Filling a repeating pipette lifts a rack of 49 working teeth, 1 mm apart, until its lug meets this stop, which turns with the dose dial and must leave whole doses of 1 to 5 teeth at its five settings. Measured down from a fixed shelf, the lug's round nose, 0.8 mm in radius and 5.6 to 10.6 mm in front of the dial's axis, lies at 2.3 mm after 49 teeth; the stop hangs from a 7 mm hub that reaches 2.8 mm, with a 2.3 mm hole and a flat 2.6 mm from the axis, which at the smallest dose lies 90° anticlockwise of the lug, seen from above, and moves on 30° a setting. It has 10 mm of radius and 6.8 mm of depth, takes 50 N from the lug, and must let the dial turn with a full tip; 20,000 a year, running dry.

Divided by 1, 2, 3, 4 and 5, the 49 teeth leave 0, 1, 1, 1 and 4 over. The stop's face therefore steps down by those amounts in millimetres, and the fills are 49, 48, 48, 48 and 45 mm.

Each step is level from 3° before its setting to 5° past it, so the nose stays off the next ramp when the dial stands slightly off. Upright walls between the steps would jam the dial with a full tip. Ramps push the carriage down instead. The steepest drops 3 mm over 22°, which is 3.3 mm at 8.6 mm radius, or 42°.

The nose slides on these ramps dry, so I choose acetal, injection moulded. The steps form an arc 2 mm wide under a 2 mm disc. A D-shaped socket, 2.5 mm deep, bottoms on the hub and leaves 0.3 mm to the shelf, so the stop turns freely. Under a 50 N pull the disc comes to rest against the shelf. A 2.9 mm tapping screw holds it.

The part in CadQuery (millimetres):

```python
"""Fill stop. Its steps shorten the fill to a whole number of doses; if the dial is turned up with the tip full, the ramps between them push the lug down.

The origin lies on the dial's axis in the disc's top face, 0.3 mm below the shelf; Z points up, and the lug stands towards -Y.
SHELF, CAM_Z and STOP_Z are heights above the pipette's foot."""

import math

import cadquery as cq

PITCH = 1
TEETH = 49
SETTINGS, CLICK = 5, 30  # degrees a click
SHELF, SHELF_T = 95, 2.5
SCREW_HOLE_D = 3.1
CAM_Z = SHELF + SHELF_T
HUB_D = 7
HUB_L = 5.3
HUB_FLAT = 2.6
STOP_Z, STOP_R, STOP_T, STOP_HUB = SHELF - 0.3, 9.7, 2, 3.8
STEP_W, STEP_LAND = 2, (-3, 5)  # a step is level for these degrees about its setting

edges = [(-90 - i * CLICK - angle, TEETH % (i + 1) * PITCH) for i in range(SETTINGS) for angle in STEP_LAND]
sections = [
    cq.Workplane("XZ")
    .transformed(rotate=(0, direction, 0))
    .moveTo(STOP_R - 0.1 - STEP_W / 2, -STOP_T / 2 - (STOP_T / 2 + drop) / 2)
    .rect(STEP_W, STOP_T / 2 + drop)
    .val()
    for direction, drop in edges
]
steps = cq.Workplane(obj=cq.Solid.makeLoft(sections, True))

socket_r, socket_flat = HUB_D / 2 + 0.1, HUB_FLAT + 0.1
socket_y = math.sqrt(socket_r**2 - socket_flat**2)
socket = (
    cq.Workplane("XY")
    .moveTo(socket_flat, socket_y)
    .threePointArc((-socket_r, 0), (socket_flat, -socket_y))
    .close()
    .extrude(CAM_Z - HUB_L - STOP_Z)
)

stop = (
    cq.Workplane("XY")
    .circle(STOP_R)
    .extrude(-STOP_T)
    .union(steps)
    .union(cq.Workplane("XY").circle(HUB_D / 2 + 1.5).extrude(-STOP_HUB))
    .cut(socket)
    .cut(cq.Workplane("XY").circle(SCREW_HOLE_D / 2).extrude(-2 * STOP_HUB))
)

result = stop
```
